Overload strips in a breaker never bend quite alike. Each gets a small contact piece, fixed in place while the strip is hot and the mechanism stands at its trip point, so that this piece takes up the differences.

- It goes on the narrow edge of the strip's head, which is 0.6 mm thick and ends 1.2 mm above the piece's centre.
- It may have to sit up to 1.2 mm off the strip's middle, either way, and must still cover the strip's full thickness.
- Flat arms of two plastic slides, 1.2 mm thick, stand on its left and right. Both also reach beside the strip's head, one across its whole width of 2 mm, the other by 0.1 mm. It pushes one and holds back the other with up to 1.9 N (estimate).
- The strip leans by about 10 degrees as it bends. This must not shift the height at which the arms are touched.
- From the strip's edge there is 1.9 mm to the next slide. The deck is 2.0 mm below the centre.
- It reaches 187 °C and carries the strip's voltage.
- 1,500,000 a year, three in each breaker.

A round disc suits this best. It can be laid in at any angle, and when the strip leans its side still meets a flat arm at the height of its centre, provided the strip itself stays clear of the arm.

The diameter follows from the adjustment. Half the strip's thickness is 0.3 mm and the shift may be 1.2 mm, so the radius must be 1.5 mm for the disc still to cover the edge. At 3 mm across it clears the deck by 0.5 mm.

At the full shift, though, the disc is only flush with the strip's far face. When the strip leans by 10 degrees, that face lies 1.5 / cos 10° + 0.6 × tan 10° = 1.63 mm from the disc's centre at the arm's edge, so the strip would meet a straight arm 0.13 mm before the disc does. I therefore ask the slides' designer to set both arms back by 0.3 mm beside the strip, which leaves it 0.17 mm clear. The arms are still straight, so this has to be done before the disc is made. The setback has to start 0.2 mm before the strip's edge, on the disc's side, because the slides have 0.1 mm of play in that direction. On the arm that crosses the strip's whole width, it has to run 0.2 mm past the other edge too.

It is 1 mm thick. Less the 0.2 mm of setback, that gives the arms a line of contact 0.8 mm long, and it leaves 0.9 mm to the next slide.

I blank it from mild steel and leave it unplated. It is laser welded to the strip, and a zinc coat would boil in the weld. Steel also stands 187 °C without creeping, so the setting stays where the weld put it. With no screw to turn and lock, the adjustment costs one plain blank and one weld for each pole.

The model, in CadQuery:

```python
"""Calibration disc. Welded to the edge of its strip, up to 1.2 off centre, while the strips are hot and the slides stand at this breaker's own trip point."""

import cadquery as cq

disc_d, disc_t = 3, 1

result = cq.Workplane("XY").circle(disc_d / 2).extrude(disc_t)
```
